Each slot of a servo motor's stator needs insulation between the copper and the steel.
- Slot: 80 mm long and open toward the motor's axis. It is 3.1 mm wide at 22.5 mm from the axis, where the tooth tips begin, and widens evenly to a round end of 2.5 mm radius centred at 29.9.
- Contents: 40 turns of 0.67 mm enamelled wire, wound in through the open side, then a separate closing strip
- The nearest coils bend away 3.5 mm past each end of the stack.
- Voltage: 560 V DC link, switched by a drive
- Temperature: 150 °C in the winding; protection acts only at 155 °C
- Varnish soaks the finished winding.
- Quantity: 36,000 a year

PET film is the common choice, but it lasts only to about 130 °C. Calendered aramid paper is good for 220 °C and takes varnish well.

The liner is one strip, cut on a steel-rule die and folded hot over a former into the slot's own shape. It stays open toward the axis so that the wire can go in. Its edges reach the tooth tips, so no bare flank faces the copper.

Paper 0.25 mm thick withstands several kilovolts and takes little of the slot's width. A nominal 0.02 mm all round lets it slide in.

It is 86 mm long and so stands 3 mm out at each end. That keeps the wire off the stack's sharp edges and makes a 3 mm surface path to the steel, yet ends before the coils bend away.

The model, in OpenSCAD:

```openscad
// Slot liner.

$fn = 96;

SHEET_T = 0.5;
SHEETS = 160;
STACK_L = SHEETS * SHEET_T;
STATOR_BORE = 42;
SLOTS = 24;
TOOTH_W = 2.8;
SLOT_R = 2.5;
TOOTH_TIP = 1.5;
SLOT_ANGLE = 360 / SLOTS;
SLOT_TOP = STATOR_BORE / 2 + TOOTH_TIP;
SLOT_CENTRE = (SLOT_R + TOOTH_W / 2) / sin(SLOT_ANGLE / 2);
LINER_T = 0.25;
LINER_OUT = 3;
SLOT_PLAY = 0.02;

// The point of a slot's flank, moved in by inset, that lies at that distance from the axis.
function slot_flank(inset, radius) =
    let (half = SLOT_ANGLE / 2)
    [radius, radius * tan(half) - (TOOTH_W / 2 + inset) / cos(half)];

// A pear-shaped slot on +x between parallel teeth.
module slot_outline(inset = 0, top = SLOT_TOP) {
    flank = slot_flank(inset, top);
    hull() {
        polygon([flank, [flank.x, -flank.y], [SLOT_CENTRE, 0]]);
        translate([SLOT_CENTRE, 0]) circle(r = SLOT_R - inset);
    }
}

LINER_TOP = SLOT_TOP + 2 * SLOT_PLAY;

module liner() {
    linear_extrude(height = STACK_L + 2 * LINER_OUT, center = true)
        difference() {
            slot_outline(SLOT_PLAY, LINER_TOP);
            slot_outline(SLOT_PLAY + LINER_T);
        }
}

liner();
```
